At the end of a robot's wrist, users bolt on grippers. This part carries them and the plug for their signals. Datum: the rim of the wrist's spigot, with the tool below.

- Above: a spigot 103.9 mm across and 15 mm long. Eight mm below the rim it has six radial M5 threads at 30°, 90°, 150° and so on, and at 0° a 4 mm pin that stands out 2.5 mm.
- Below: ISO 9409-1 pattern, six M8 on an 80 mm circle, a 50 mm recess 6 mm deep, and an 8 mm dowel on the same circle.
- A signal socket, M12 × 1, enters from the side and reaches 24 mm in; its lead comes down through the wrist.
- Load: 20 kg cartons; up to 202 Nm of bending or torque.
- A gauge with two 3 mm pins sets the wrist's zero. One pin goes into the wrist's housing, 120 mm across, at 180° and 6.1 mm above the rim; the other needs a hole in this part, at 180° and 4 mm below the rim.
- 200 a year; dusty hall.

The signal socket sets the length. It must sit below the spigot, and its lead needs room to turn. I make the part a cup 58 mm deep with the socket at 38 mm, and with a 22 mm floor that comes to 80 mm.

The floor carries the tool. At 202 Nm the most loaded of six screws pulls with 2 × 202 / (6 × 0.04) = 1.7 kN. Threads 14 mm deep, 1.75 diameters, hold that in aluminium, and their drilled holes still end inside the floor. The dowel hole lies midway between two screws.

The barrel is 120 mm across, so the wall is 8 mm: enough for countersunk M5 heads and for the M12 thread. A keyway takes the pin.

The signal socket's collar, 16 mm across, needs a flat seat. The round barrel falls away 0.5 mm at the collar's sides, so on the bare barrel no seal lies tight under it and dust gets in. I sink a flat 18 mm across and 0.7 mm deep round the M12 hole; it leaves 7.3 mm of thread.

Everything but the holes and the socket's flat is round, so it is turned from 6061-T6 bar. The spigot's socket and the recess open at opposite ends, so the part is chucked twice; the second time soft jaws hold the finished barrel, clocked true, which keeps the two true to each other. Holes, flat and keyway follow on the mill. Anodising resists the wear of changing tools.

The model, in CadQuery:

```python
"""Tool flange."""

import math
import cadquery as cq

PITCH = {8: 1.25}
TAP_DRILL = {8: 6.8}
CLEAR = {5: 5.5}
SUNK_HEAD = 2.24  # ISO 10642 head, in diameters
LEAD_IN = 0.5
SIX = (30, 90, 150, 210, 270, 330)
PORT_OUTER, PORT_R, PORT_DEPTH, PORT_SCREW, PORT_PIN = 60, 52, 16, 5, 4
PIN_OUT, KEYWAY_PLAY = 2.5, 0.04
MARK_D, MARK_DEPTH, MARK_IN = 3, 1.5, 4  # a gauge with two pins goes into a hole on each side of a joint's gap to set its zero
PORT_SINK = 1
SINK_DEPTH = 2
TOOL_LENGTH, TOOL_STEP, TOOL_FACE_R, TOOL_FLOOR, TOOL_CIRCLE, TOOL_RECESS, TOOL_DOWEL = 80, 18, 56, 22, 40, (50, 6), 8
TOOL_SOCKET_Z, TOOL_SOCKET_THREAD = 38, 12
TOOL_SOCKET_FLAT = (18, 0.7)  # across and deep; the socket's collar seals on it


def polar(r, angle):
    return r * math.cos(math.radians(angle)), r * math.sin(math.radians(angle))


def round_about(r, angle, z):
    """A workplane beside a barrel, facing outward."""
    return cq.Workplane(cq.Plane((*polar(r, angle), z), (0, 0, 1), (*polar(1, angle), 0)))


def facing_down(x, y, z):
    return cq.Workplane(cq.Plane((x, y, z), (1, 0, 0), (0, 0, -1)))


def tool_flange_profile():
    """Corners of (radius, z), with the chamfers drawn in."""
    face = -TOOL_LENGTH
    recess, floor, step = TOOL_RECESS[0] / 2, face + TOOL_FLOOR, face + TOOL_STEP
    return [
        (0, face + TOOL_RECESS[1]),
        (recess, face + TOOL_RECESS[1]),
        (recess, face + LEAD_IN),
        (recess + LEAD_IN, face),
        (TOOL_FACE_R - 1, face),
        (TOOL_FACE_R, face + 1),
        (TOOL_FACE_R, step),
        (PORT_OUTER - 1.5, step),
        (PORT_OUTER, step + 1.5),
        (PORT_OUTER, -0.3),
        (PORT_OUTER - 0.3, 0),
        (PORT_R + LEAD_IN, 0),
        (PORT_R, -LEAD_IN),
        (PORT_R, floor),
        (0, floor),
    ]


part = cq.Workplane("XZ").polyline(tool_flange_profile()).close().revolve(360, (0, 0, 0), (0, 1, 0))

# keyway
keyway_depth = (PORT_DEPTH + PORT_PIN) / 2 + 1
keyway_width = PORT_PIN + KEYWAY_PLAY
part = part.cut(
    cq.Workplane("XY")
    .center(PORT_R, 0)
    .slot2D(2 * PIN_OUT + keyway_width, keyway_width)
    .extrude(-keyway_depth)
)

# port screws, ISO 10642
above = SINK_DEPTH + 1
for angle in SIX:
    part = part.copyWorkplane(
        round_about(PORT_OUTER - PORT_SINK + above, angle, -PORT_DEPTH / 2)
    ).cskHole(
        CLEAR[PORT_SCREW],
        SUNK_HEAD * PORT_SCREW + 2 * above,
        90,
        depth=PORT_OUTER - PORT_R + 1 + above,
    )

# gauge mark, drilled from 1 mm outside the barrel
part = part.copyWorkplane(round_about(PORT_OUTER + 1, 180, -MARK_IN)).hole(MARK_D, MARK_DEPTH + 1)

# blind M8 threads, drilled three pitches deeper
part = (
    part.copyWorkplane(facing_down(0, 0, -TOOL_LENGTH))
    .polarArray(TOOL_CIRCLE, 0, 360, 6)
    .cboreHole(TAP_DRILL[8], 8, 14, depth=14 + 3 * PITCH[8])
)

# dowel
part = part.copyWorkplane(facing_down(*polar(TOOL_CIRCLE, 30), -TOOL_LENGTH)).hole(TOOL_DOWEL, 10)

# tool socket and its flat, drilled from 1 mm outside the barrel
part = part.copyWorkplane(round_about(PORT_OUTER + 1, 90, -TOOL_SOCKET_Z)).cboreHole(
    TOOL_SOCKET_THREAD,
    TOOL_SOCKET_FLAT[0],
    TOOL_SOCKET_FLAT[1] + 1,
    depth=PORT_OUTER - PORT_R + 2,
)

result = part
```
